A hinged spray shield on a greenhouse robot is swung by a small electric actuator, and this lever passes the actuator's force to the shield. Take the hinge axis as datum, with the shield hanging plumb. The actuator's 8 mm pin lies 72 mm inboard and 16 mm below it. The lever is welded to a 30 x 30 x 2 mm steel tube with 3 mm corner radii, whose inboard face is 16 mm inboard and whose centre is 41 mm below. The actuator's fork has a 6.6 mm slot. It pushes or pulls with up to 600 N while the shield swings through 33 degrees. The surroundings are wet. Yearly need: 20.

The fork's slot sets the thickness: 6 mm plate turns freely in 6.6 mm. S235 welds to the steel tube and is painted with it, with the pin hole masked so that the 8.1 mm bore keeps its fit. The masked bore is bare steel and would rust in the wet, so the pin goes in with waterproof grease, renewed at each service.

The plate runs from an eye of 11 mm radius to a root 24 mm high. That root covers exactly the flat of the tube between its corner radii, so the weld runs on flat metal for its whole length. From pin to root is 61 mm. Even if the full 600 N acted square to that line, the root would see 37 N m on 576 mm³, or 64 MPa.

The eye keeps 7 mm of steel round the hole. A laser cuts the outline and the hole is drilled, so the lever needs no bend or bush.

The part in build123d (millimetres):

```python
"""Flap lever."""

from build123d import *

LUG_T = 6
PIN_HOLE = 8.1
SHEET_OFF = 14
EYE_R = 11
FLAP_PIN = (-72, -16)
FLAP_TUBE, FLAP_TUBE_R, FLAP_TUBE_DROP = 30, 3, 41  # the square tube: side, corner radius, and depth of its centre below the hinge axis
CUT = Mode.SUBTRACT


def holes(d, points):
    """Round holes in the sketch that is being drawn."""
    with Locations(*points):
        Circle(d / 2, mode=CUT)


(px, py), back, flat = FLAP_PIN, SHEET_OFF - FLAP_TUBE, FLAP_TUBE / 2 - FLAP_TUBE_R
with BuildPart() as part:
    with BuildSketch():
        with Locations(FLAP_PIN):
            Circle(EYE_R)
        Polygon((px, py + EYE_R), (px, py - EYE_R), (back, -flat - FLAP_TUBE_DROP), (back, flat - FLAP_TUBE_DROP), align=None)
        holes(PIN_HOLE, [FLAP_PIN])
    extrude(amount=LUG_T)

result = part.part
```
